- A removable nose shell is screwed to the front of a drone's pod. This part is fixed in the pod and receives it.
- Datum: the side corners' height in the seam between the two, on the centre plane. The seam leans forward by 3.5° at the top.
- Both shells are ASA, 1.6 mm thick. Outside, the section is 138 mm in half width, 77 mm above and 159 mm below datum.
- Six M3 × 8 button screws pass the nose shell 8 mm ahead of the seam, at (side, height) ±96, +46; ±118, -65; ±45, -147.
- The nose shell weighs about 1.4 kg, with its centre 450 mm ahead. At 5 g that is 31 N m.
- The screws are undone often.
- Radios, a tray and cables pass through the middle.
- Up to 70 °C; 30 a year.

One closed ring both stiffens the pod's open end and guides the nose shell on. It reaches 16 mm into each side of the seam.

It follows a large, cornered section and needs thick spots for threads, which a formed sheet can't give. Filament printing in ASA makes it in one piece, and it can be cemented into the ASA pod.

The wall is 2.4 mm. Round each screw it thickens inward to about 10 mm, enough for a heat-set M3 insert with room for the screw's tip; threads cut in the plastic would wear with frequent use. The moment of 31 N m acts over about 190 mm between upper and lower screws, so two screws share some 165 N.

The ring lies 0.15 mm inside the shells, and its front edge shrinks by another 0.15 mm, so that the nose slides on easily. Just below the pod's side corners the gap to the pod widens to 0.4 mm; the cement must be thickened with dissolved ASA to fill it.

The model, in build123d:

```python
"""Radome lip. Bonded into the pod's front; the radome slides over it and is screwed to it.

The brief's datum lies at (0, -730, -71) here; y runs aft, z up.
"""

import math
from build123d import *

BOND = 0.09  # half a bond line: each half stops this far short of its parting
GLUE = 0.15  # bond line between a skin and what it lies on
INSERT = {3: (4, 4), 4: (5, 6), 5: (6, 8)}  # heat-set inserts: hole, length
POD = [(-1745, 0, -177, -177, -177, 0.5), (-1700, 43, -174, -99, -195, 0.5), (-1600, 96, -165, -22, -217, 0.5), (-1450, 131, -141, 46, -228, 0.5),
       (-1300, 143, -116, 77, -230, 0.5), (-1150, 148, -98, 74, -230, 0.55), (-1000, 148, -86, 47, -230, 0.7), (-860, 144, -78, 15, -230, 0.9),
       (-730, 138, -71, 6, -230, 1), (-400, 134, -51, 21, -230, 1), (-45, 134, -29, 30, -230, 1), (190, 133, -25, 34, -228, 0.9),
       (335, 123, -22, 32, -198, 0.6), (500, 84, -20, 27, -126, 0.3), (600, 54, -20, 23, -79, 0.05), (665, 41, -20, 21, -61, 0)]
NOSE_Y = POD[0][0]
RADOME_Y = POD[8][0]
SADDLE_Y = POD[10][0]
RAKE = math.degrees(math.atan2(POD[10][2] - POD[8][2], SADDLE_Y - RADOME_Y))  # of the straight part of the chine
POD_SKIN = 1.6
LIP, LIP_WALL, RADOME_SCREWS = 16, 2.4, [(1, 3), (-1, 2), (-1, 6)]  # screws: above or below the chine, and which point of the section


def between(a, b, t):
    return a + (b - a) * t


def faired(xs, ys, x):
    """The value at x on a smooth curve through the points that never overshoots them."""
    rates = [(ys[k + 1] - ys[k]) / (xs[k + 1] - xs[k]) for k in range(len(xs) - 1)]
    slopes = [rates[0], *(2 * p * q / (p + q) if p * q > 0 else 0 for p, q in zip(rates, rates[1:])), rates[-1]]
    if not xs[0] < x < xs[-1]:
        k = 0 if x <= xs[0] else -1
        return ys[k] + slopes[k] * (x - xs[k])
    k = max(i for i in range(len(rates)) if xs[i] <= x)
    h = xs[k + 1] - xs[k]
    t = (x - xs[k]) / h
    return (1 + 2 * t) * (1 - t) ** 2 * ys[k] + t * (1 - t) ** 2 * h * slopes[k] + t * t * (3 - 2 * t) * ys[k + 1] + t * t * (t - 1) * h * slopes[k + 1]


def outline(*runs):
    """A face bounded by runs of points: one point is a corner, three an arc, more a spline; straight lines join the runs."""
    runs = [[Vector(p) for p in run] for run in runs]
    edges = []
    for run, following in zip(runs, runs[1:] + runs[:1]):
        if len(run) == 3:
            edges.append(Edge.make_three_point_arc(*run))
        elif len(run) > 3:
            edges.append(Edge.make_spline(run, parameters=list(range(len(run)))))
        if (following[0] - run[-1]).length > 1e-6:
            edges.append(Edge.make_line(run[-1], following[0]))
    return Face(Wire(edges))


def lofted(faces, ruled=False):
    return Solid.make_loft([f.outer_wire() for f in faces], ruled)


def rod(d, a, b):
    a, b = Vector(a), Vector(b)
    return Solid.make_cylinder(d / 2, (b - a).length, Plane(a, z_dir=b - a))


def pointing(at, way):
    """The place of a screw or pin whose own z points that way."""
    return Plane(at, z_dir=way).location


def opposite(place, flipped):
    """The mirror place across the centre plane, for a piece that is symmetric along its own axis `flipped`."""
    p, across = Plane(place), lambda v: Vector(-v.X, v.Y, v.Z)
    return Plane(across(p.origin), across(p.x_dir) * (-1 if flipped == "x" else 1), across(p.z_dir) * (-1 if flipped == "z" else 1)).location


def pair(place, flipped):
    return [place, opposite(place, flipped)]


def pod_row(y):
    """Half width, chine, top, bottom and sharpness at y; faired over the root of the distance, which rounds the nose."""
    steps = [math.sqrt(row[0] - NOSE_Y) for row in POD]
    row = [faired(steps, [r[k] for r in POD], math.sqrt(max(y - NOSE_Y, 0))) for k in range(1, 6)]
    if RADOME_Y <= y <= SADDLE_Y:
        row[1] = POD[8][2] + (y - RADOME_Y) * math.tan(math.radians(RAKE))
    return row


def pod_point(y, t, side, inset=0.0, closed=False):
    """t runs from the chine (0) to the top or bottom (1); closed keeps both halves of an inset section equally wide."""
    row, ahead = pod_row(y), pod_row(y + 0.05)
    rate = [(b - a) / 0.05 for a, b in zip(row, ahead)]
    sharp = {1: row[4], -1: 0.6 * row[4]}
    lean = {s: 0.2 * sharp[s] * row[0] / ((0.552 + 0.07 * sharp[s]) * abs(row[2 if s > 0 else 3] - row[1])) for s in (1, -1)}
    width = row[0] - inset * max(math.hypot(1, lean[s], rate[0] + s * lean[s] * rate[1]) for s in ((1, -1) if closed else (side,)))
    k, end = sharp[side], 2 if side > 0 else 3
    crown = row[end] - side * inset * math.hypot(1, rate[end])
    across = (1 - t) ** 3 + 3 * t * (1 - t) ** 2 * (1 - 0.2 * k) + 3 * t * t * (1 - t) * (0.552 - 0.17 * k)
    up = 3 * t * (1 - t) ** 2 * (0.552 + 0.07 * k) + 3 * t * t * (1 - t) + t ** 3
    return Vector(width * across, y, between(row[1] + side * BOND * (not closed), crown, up))


def pod_quarter(y, side, inset=0.0, rake=0.0, closed=False):
    """Nine points from the left chine to the centre line, in a plane through the chine at y whose top leans forward by rake."""
    points, lean, chine = [], math.tan(math.radians(rake)), pod_row(y)[1]
    for k in range(9):
        p = pod_point(y, k / 8, side, inset, closed)
        for _ in range(3 if rake else 0):
            p = pod_point(y - (p.Z - chine) * lean, k / 8, side, inset, closed)
        points.append(Vector(p.X, y - (p.Z - chine) * lean, p.Z))
    return points


def pod_arch(y, side, inset=0.0, rake=0.0, closed=False):
    quarter = pod_quarter(y, side, inset, rake, closed)
    return quarter + [Vector(-p.X, p.Y, p.Z) for p in quarter[-2::-1]]


def pod_section(y, inset, rake=0.0):
    return outline(pod_arch(y, 1, inset, rake, True), pod_arch(y, -1, inset, rake, True)[::-1])


def radome_screws():
    """Where the radome's screws meet its outer face, with z outward."""
    places = []
    for side, k in RADOME_SCREWS:
        here, behind = (pod_quarter(RADOME_Y - LIP / 2 + step, side, 0, RAKE, True) for step in (0, 1))
        normal = (behind[k] - here[k]).cross(here[k + 1] - here[k - 1]) * side
        places += pair(pointing(here[k], normal), "y")
    return places


def band(inset, more=0):
    seam = pod_section(RADOME_Y, inset, RAKE)
    return lofted([Pos(0, -LIP - more, 0) * pod_section(RADOME_Y, inset + 0.15, RAKE), seam, pod_section(RADOME_Y + LIP + more, inset, RAKE)], True)
outer = POD_SKIN + GLUE
with BuildPart() as room:
    add(band(outer + LIP_WALL, 1))
    for place in radome_screws():
        add(Pos(place.position) * Rot(RAKE, 0, 0) * Solid.make_cylinder(11.5, 4 * LIP, Plane((0, -2 * LIP, 0), z_dir=(0, 1, 0))), mode=Mode.SUBTRACT)
with BuildPart() as lip:
    add(band(outer))
    add(room.part, mode=Mode.SUBTRACT)
    add([place * rod(INSERT[3][0], (0, 0, 0), (0, 0, -10.2)) for place in radome_screws()], mode=Mode.SUBTRACT)

result = lip.part
```
